A folded air duct of 2 mm mild steel, 196 mm long, has a gap 60 mm wide along the middle of its floor. The piece wanted closes that gap from inside and ties the two edges together. The flat floor is about 105 mm wide between its bends, and the motor's body hangs 5.5 mm above it. A fan plate is pushed in from the rear and has to stop with its front face 11 mm from the duct's rear edge. Duct and piece are powder coated together. One goes into each of 3,000 motors a year.

A plain rectangle does both jobs, laser cut from DC01, which spot welds well to the duct's steel.

It is 90 mm wide, so it laps each edge of the gap by 15 mm. That is enough for a row of spot welds, and it stays on the flat part of the floor, clear of the bends.

Its length of 185 mm is 196 − 11: with the front ends flush, the rear end becomes the stop for the fan plate, and the jig needs none. At 2 mm thick it leaves 3.5 mm under the motor for air.

CAD program (build123d, mm):

```python
"""Shroud floor strip."""

from build123d import *

SHROUD_L = 196
SHROUD_T = 2
FLOOR_GAP_W = 60  # the brake's punch passes here at the last bend
FLOOR_LAP = 15
FAN_PLATE_T = 3
FAN_PLATE_AT = 8
FLOOR_STRIP_L = SHROUD_L - FAN_PLATE_AT - FAN_PLATE_T


def floor_strip_sketch():
    """It laps the shroud's two edges from inside; the fan plate stops on its rear end."""
    with BuildSketch() as sketch:
        Rectangle(FLOOR_STRIP_L, FLOOR_GAP_W + 2 * FLOOR_LAP)
    return sketch.sketch


with BuildPart() as strip:
    extrude(floor_strip_sketch(), SHROUD_T)

result = strip.part
```
